- Four posts hang the arms' drive under the turntable of a crane carriage. They must put its two gears exactly under the arms' shoulders, since straight shafts join them.
- Datum: turn axis, table's underside.
- Posts at (0, -192), (170, 0), (-170, 0) and (0, 45).
- Table above and drive plate 146 below: each has a seat of 16 diameter, 5 deep, for every post, bored in one set-up with the shoulders' or gears' seats.
- Screws: one M8 × 25 into each end of a post, from above through the 6 of table left over its seat, and from below through the 7 of plate left under it.
- Load: the drive's weight, about 20 kg by estimate. If one arm jams, the peak torque of 333 N m twists the plate against the table: 333 × 0.174 / 0.0913 = 635 N sideways on the outer posts.
- Free room round each post: 25 diameter, because of gears and a cable clamp.
- Clean room, 20 to 25 °C, inside a closed tub.
- 96 a year.

The posts are the only link between the arms' seats in the table and the gears' seats in the plate, so they locate as well as carry. Each is turned from 6061-T6 bar, 22 in diameter and 146 between its shoulders.

- **Spigots:** 15.97 in the 16 seats, so position comes from the bores and not from screws in clearance holes. They are 4.5 long in seats 5 deep; the shoulder therefore bears first and sets the height. A relief behind each spigot lets the shoulder sit flat.
- **Diameter:** a jam bends the post, held at both ends, with 635 N × 146 / 2 = 46 N m. That is 45 MPa in the shank over the thread, far below the alloy's yield. The 25 room leaves 1.5 all round.
- **Threads:** one M8 in each end, with at least 17 mm engaged in the aluminium.

The ends differ only by 1 mm in thread depth, and each takes either screw, so a post fits either way up.

CAD program (build123d, mm):

```python
"""Hanger post. It stands on its own axis, with z up from its lower shoulder, which is 146 below the table's underside.
TABLE_TOP and REACH_PLATE_TOP are heights in the whole carriage."""

import math
from collections import namedtuple
from functools import cache
from build123d import *

CUT = Mode.SUBTRACT
C05 = -0.5
HERE = Location()
WAY = {"+x": Rot(0, 90, 0), "-x": Rot(0, -90, 0), "+y": Rot(-90, 0, 0), "-y": Rot(90, 0, 0), "+z": Rot(0, 0, 0), "-z": Rot(180, 0, 0)}
CAP = "ISO4762"
PITCH = {3: 0.5, 4: 0.7, 5: 0.8, 6: 1, 8: 1.25}
TAP_DRILL = {3: 2.5, 4: 3.3, 5: 4.2, 6: 5, 8: 6.8}
Row = namedtuple("Row", "head d length grip sink seats")


def screws(head, d, length, way, points, grip, sink=0, frames=(HERE,)):
    """Screws whose heads look along way and bear at the points, in each of the frames."""
    return Row(head, d, length, grip, sink, [frame * Pos(*p) * WAY[way] for frame in frames for p in points])


TABLE_T = 20
TABLE_TOP = 286
PLATE_T = 12
REACH_PLATE_TOP = 120
HANGER_D, HANGERS = 22, [(0, -192), (170, 0), (-170, 0), (0, 45)]
HANGER_SPIGOT, HANGER_SEAT, HANGER_RELIEF = 16, 5, (15.4, 1.3)  # the seats are bored with the shoulders' in turntable and plate, and so put the gears under the arms' axes
HANGER_L = TABLE_TOP - TABLE_T - REACH_PLATE_TOP
HANGER_TOP_SCREWS = screws(CAP, 8, 25, "+z", [(*p, TABLE_TOP - 9) for p in HANGERS], 11.5 - HANGER_SEAT, 9)
HANGER_FOOT_SCREWS = screws(CAP, 8, 25, "-z", [(*p, REACH_PLATE_TOP - PLATE_T) for p in HANGERS], PLATE_T + 0.5 - HANGER_SEAT)


def outline(plane, corners):
    """A sketch through corners (u, v), (u, v, radius) or (u, v, chamfer)."""
    with BuildSketch(plane) as sketch:
        Polygon(*[corner[:2] for corner in corners], align=None)
        for u, v, edge in (corner for corner in corners if len(corner) == 3):
            (fillet if edge > 0 else chamfer)(min(sketch.vertices(), key=lambda p: math.hypot(p.X - u, p.Y - v)), abs(edge))
    return sketch.sketch


def turned(profile, mode=Mode.ADD):
    """A body turned about z from corners (radius, z)."""
    revolve(outline(Plane.XZ, profile), Axis.Z, mode=mode)


def seats_in(row, place):
    """The row's seats in the coordinates of the piece that stands at place."""
    return [place.inverse() * seat for seat in row.seats]


def sink_holes(profile, seats):
    with BuildPart() as tool:
        turned(profile)
    with Locations(*seats):
        add(tool.part, mode=CUT)


def tap(row, place=HERE, through=0):
    """Tapped holes for a row of screws: through a wall of that thickness, or blind, with the tap drill's run-on."""
    r, core, top = row.d / 2, TAP_DRILL[row.d] / 2, 1 - row.grip
    if through:
        floor = [(r, -row.grip - through), (0, -row.grip - through)]
    else:
        thread = row.length + math.ceil(1.5 * PITCH[row.d])
        drilled = thread + math.ceil(2 * PITCH[row.d])
        floor = [(r, -thread), (core, -thread), (core, -drilled), (0, -drilled)]
    sink_holes([(0, top), (r, top), *floor], seats_in(row, place))


@cache
def make_hanger_post():
    spigot, end, (relief, width) = (HANGER_SPIGOT - 0.03) / 2, 0.5 - HANGER_SEAT, HANGER_RELIEF
    half = [(0, end), (spigot, end, C05), (spigot, -width), (relief / 2, -width), (relief / 2, 0), (HANGER_D / 2, 0, C05)]
    with BuildPart() as part:
        turned(half + [(r, HANGER_L - z, *edge) for r, z, *edge in reversed(half)])
        for row in (HANGER_TOP_SCREWS, HANGER_FOOT_SCREWS):
            tap(row, Pos(*HANGERS[0], REACH_PLATE_TOP))
    return part.part


result = make_hanger_post()
```
